One end of a chiller's condenser coil is held by this part, which also carries its share of a fan shroud, about 4 kg in all. Measured in mm outward from the coil's end face, back from its front face and up from the cabinet floor, ten copper tubes pass 13 back at heights 21.5 to 291.5 and ten 39 back at heights 36.5 to 306.5, both at 30 pitch; they are expanded to 9.8 diameter after lacing. The floor has M5 nuts 12.9 out, 63 and 89 back; the shroud lies 103 back, is held by M5 screws 9.4 out at heights 54 and 289, and has a bent top edge at 315.5; a filter frame slides 0.3 in front of the coil; the cabinet's side is 33.7 out, and air must not slip round the coil. Make 2,000 a year.

Three neighbours meet here at right angles, so the part is a folded channel with a foot, cut and bent from 1.21 mm galvanised steel.

The web lies against the coil and has twenty 9.8 mm holes. The tubes go through loose and are then expanded into them, which fixes the coil without brackets. Between holes 20 mm of metal remains.

Both flanges turn outward, away from the fins. The rear one is 17 mm wide and has clinch nuts for the shroud's screws. The front one is 30 mm wide: it guides the filter frame and leaves only 3.8 mm to the cabinet's side, so little air gets round the coil. A 44 mm long foot takes the two floor screws in 5.5 mm holes.

The web otherwise ends 3 mm above the floor. A 3 mm notch at the top rear clears the shroud's bend.

CAD program (FreeCAD, mm):

```python
"""Left end plate, drawn where it stands in the cabinet.

The coil's end face is at x = -147.075, and outward is -x; its front face is at y = 603, and back is -y;
the cabinet floor is at z = 73.42, and up is +z.
"""

from math import cos, radians

import FreeCAD as App
import Part
from FreeCAD import Vector

WIDTH = 368
T, BASE_T = 1.21, 3.42  # 18 and 10 gauge, bent to an inner radius of one thickness
SCREW_HOLE = 5.5
CLINCH_HOLE = 6.4  # self-clinching nuts
CASTOR_H = 70
DECK = CASTOR_H + BASE_T
FIN_T = 0.15
FIN_PITCH = 2
FIN_COUNT = 136
TUBE_PITCH = 30
PASSES = 10
ROW_PITCH = TUBE_PITCH * cos(radians(30))
FIN_X, FIN_W, FIN_H = ((FIN_COUNT - 1) * FIN_PITCH + FIN_T) / 2, 2 * ROW_PITCH, PASSES * TUBE_PITCH
FIN_HOLES = [(ROW_PITCH * (0.5 + i % 2), FIN_H - TUBE_PITCH * (0.25 + i / 2)) for i in range(2 * PASSES)]
COLLAR_D = 9.8
COIL_X, COIL_FRONT, COIL_BACK, COIL_Z = -12, 603, 500, DECK + 14  # set aside for torch room, and above the castors' nuts
SHROUD_X, ROOF = 152, COIL_Z + FIN_H + 1.5
FILTER_X = 177
TUBES = [(COIL_FRONT - FIN_W + y, COIL_Z + z) for y, z in FIN_HOLES]
FAN_Z = COIL_Z + FIN_H / 2
X, Y, Z = Vector(1, 0, 0), Vector(0, 1, 0), Vector(0, 0, 1)

FOOT_SCREWS = [Vector(COIL_X - 148, y, DECK) for y in (514, 540)]
SHROUD_SCREWS = [Vector(COIL_X - 144.5, COIL_BACK, FAN_Z + z) for z in (-110, 125)]


def folded(corners, along, t=T):
    """Bent sheet. The corners trace the outer face of its section; the metal lies to their left, seen against along.

    Its bends are square and turn left.
    """
    normal = Vector(along).normalize()
    left = [normal.cross(b - a).normalize() for a, b in zip(corners, corners[1:])]
    inner = [p + (u + v) * (t / (1 + u.dot(v))) for p, u, v in zip(corners, left[:1] + left, left + left[-1:])]
    points = corners + inner[::-1]
    bends = len(corners) - 2
    radii = [0] + [2 * t] * bends + [0, 0] + [t] * bends + [0]

    starts, ends = [], []
    for i, (p, r) in enumerate(zip(points, radii)):
        starts.append(p + (points[i - 1] - p).normalize() * r)
        ends.append(p + (points[(i + 1) % len(points)] - p).normalize() * r)

    edges = []
    for i, (p, r) in enumerate(zip(points, radii)):
        edges.append(Part.LineSegment(ends[i - 1], starts[i]).toShape())
        if r:
            centre = starts[i] + ends[i] - p
            middle = centre + (p - centre).normalize() * r
            edges.append(Part.Arc(starts[i], middle, ends[i]).toShape())
    return Part.Face(Part.Wire(edges)).extrude(along)


def holes(places, d, axis, reach=4):
    return [Part.makeCylinder(d / 2, 2 * reach, p - axis * reach, axis) for p in places]


web, flange = COIL_X - FIN_X, COIL_X - SHROUD_X

plate = folded([Vector(x, y, DECK + 3) for x, y in (
    (flange, COIL_BACK), (web, COIL_BACK), (web, COIL_FRONT), (-FILTER_X, COIL_FRONT))], Z * (ROOF - DECK - 3))
foot = folded([Vector(x, COIL_BACK + 50, z) for x, z in (
    (flange - 4, DECK), (web, DECK), (web, DECK + 10))], Y * -44)
plate = plate.fuse(foot).removeSplitter()

plate = plate.cut(Part.makeBox(WIDTH, 12, 3, Vector(-WIDTH / 2, COIL_BACK - 6, ROOF - 3)))  # clears the shroud's bend
plate = plate.cut(
    holes([Vector(web, y, z) for y, z in TUBES], COLLAR_D, X)
    + holes(FOOT_SCREWS, SCREW_HOLE, Z)
    + holes(SHROUD_SCREWS, CLINCH_HOLE, Y)
)

result = plate.removeSplitter()
Part.show(result)
```
